Customers bolt their tools to a robot's last axis, and this part gives them the face to do it on: ISO 9409-1-125-6-M10, with threads 14 mm deep. Behind it is the reducer's output, 112 mm across, with twelve M8 threads on a 98 mm circle; its face lies 17 mm behind the tool face. The reducer's standing case, 138 mm across, begins 8 mm behind the output's face. It carries a 125 kg tool, takes up to 1,300 N·m of twist, gets tools changed often by hired hands in dust and splash, and needs a mark or hole by which the axis can be set to zero; 1,000 a year.

Tools come and go, so the threads must last: I use 42CrMo4, turned to 160 mm and then drilled, tapped and reamed.

The threads also set the thickness. For 14 mm of M10 the point of a 140° drill reaches 19.3 mm, so a 20 mm rim just keeps the holes blind and the wet out; a 118° drill would reach 20.3 mm and break through. The milling fixture's screws come from behind, into four M6 threads in the rim, 12 mm deep. These are blind too, as 6.6 mm holes right through the rim would let splash from behind reach the tool's joint: their drill's point reaches 15.4 mm and leaves 4.6 mm of steel under the tool face. The back is recessed 3 mm over the reducer's 112 mm, which centres the part and leaves 5 mm between rim and case.

Twelve M8 screws of class 12.9 sit in counterbores 9 mm deep, below the tool face, with 8 mm of steel under their heads. At 25 kN each they hold 12 × 25 × 0.12 × 0.049 = 1.8 kN·m by friction, above the 1.3 needed. The face has the 80 mm centring recess, 8 mm deep, and a 10 mm pin hole on the screw circle. A 6 mm reamed hole in the rim takes the zeroing gauge.

The part in FreeCAD (millimetres):

```python
"""Tool flange."""

import math
import FreeCAD as App
import Part
from FreeCAD import Vector


def polar(radius, angle, centre=(0, 0)):
    return (centre[0] + radius * math.cos(math.radians(angle)), centre[1] + radius * math.sin(math.radians(angle)))


def ring(count, radius, start=0, centre=(0, 0)):
    return [polar(radius, start + 360 * k / count, centre) for k in range(count)]


def corners(x, y, centre=(0, 0)):
    return [(centre[0] + a * x, centre[1] + b * y) for a, b in ((1, 1), (-1, 1), (-1, -1), (1, -1))]


PITCH = {6: 1, 10: 1.5}  # ISO 261
CLEAR = {8: 9}  # ISO 273
LEAD = 0.5

# flat cycloidal reducer 53:1, 540 N m, tilting moment 1000 N m
CARRIER = 112
CARRIER_SCREWS = ring(12, 49, 15)

# ISO 9409-1-125-6-M10
TOOL_CIRCLE, TOOL_HOLD = 62.5, corners(60, 35)
TOOL_SCREWS = ring(6, TOOL_CIRCLE)
FLANGE_PIN = polar(TOOL_CIRCLE, 90)  # the dowel's place on this face

UP, DOWN = Vector(0, 0, 1), Vector(0, 0, -1)


def spin(profile):
    """Revolves a half section of (radius, level) about z."""
    points = [Vector(r, 0, z) for r, z in profile]
    face = Part.Face(Part.makePolygon(points + points[:1]))
    return face.revolve(Vector(0, 0, 0), UP, 360)


def turn(outside, inside):
    """Revolves a turned piece about z, from its outside and its bore as (diameter, z)."""
    return spin([(d / 2, z) for d, z in outside + inside[::-1]])


def tip(d, depth):
    return [(d / 2, -depth), (0, -depth - d / 2 * math.tan(math.radians(20)))]


def seat(d, depth):
    return spin([(0, 1), (d / 2, 1), (d / 2, -depth), (0, -depth)])


def drilled(d, depth):
    return spin([(0, 1), (d / 2, 1)] + tip(d, depth))


def reamed(d, depth, beyond=1):
    """beyond: how far the drill goes past the reamer"""
    step = [(d / 2, -depth)]
    if beyond > 0:
        step.append((d / 2 - 0.15, -depth))
    return spin([(0, 1), (d / 2, 1)] + step + tip(d - 0.3, depth + beyond))


def tapped(d, depth):
    core = d - PITCH[d]
    return spin([(0, 1), (d / 2, 1), (d / 2, -depth), (core / 2, -depth)] + tip(core, depth + 2.5 * PITCH[d]))


def machine(piece, tool, way, places):
    """Takes a seat or hole off the piece at each place, with way pointing out of the face."""
    turned = App.Rotation(UP, way)
    for place in places:
        piece = piece.cut(tool.transformed(App.Placement(place, turned).toMatrix()))
    return piece


# a lead-in chamfer on every square outside corner
outside = [(160 - 2 * LEAD, -20), (160, -20 + LEAD), (160, -LEAD), (160 - 2 * LEAD, 0)]
inside = [
    (CARRIER + 2 * LEAD, -20), (CARRIER, -20 + LEAD), (CARRIER, -17),
    (40 + 2 * LEAD, -17), (40, -17 + LEAD), (40, -8 - LEAD), (40 + 2 * LEAD, -8),
    (80, -8), (80, -LEAD), (80 + 2 * LEAD, 0),
]
flange = turn(outside, inside)

# The joint has a zero hole on either side; a two-pin gauge enters both at the joint's zero, and the encoder is set there.
flange = machine(flange, reamed(6, 8, 0), Vector(-1, 0, 0), [Vector(-80, 0, -10)])

# the four are for the milling fixture; blind, so that no splash gets through to the tool's joint
flange = machine(flange, tapped(6, 12), DOWN, [Vector(x, y, -20) for x, y in TOOL_HOLD])

flange = machine(flange, seat(14, 9), UP, [Vector(x, y, 0) for x, y in CARRIER_SCREWS])
flange = machine(flange, drilled(CLEAR[8], 9), UP, [Vector(x, y, -9) for x, y in CARRIER_SCREWS])
flange = machine(flange, tapped(10, 14), UP, [Vector(x, y, 0) for x, y in TOOL_SCREWS])
flange = machine(flange, reamed(10, 10), UP, [Vector(FLANGE_PIN[0], FLANGE_PIN[1], 0)])

result = flange
Part.show(result)
```
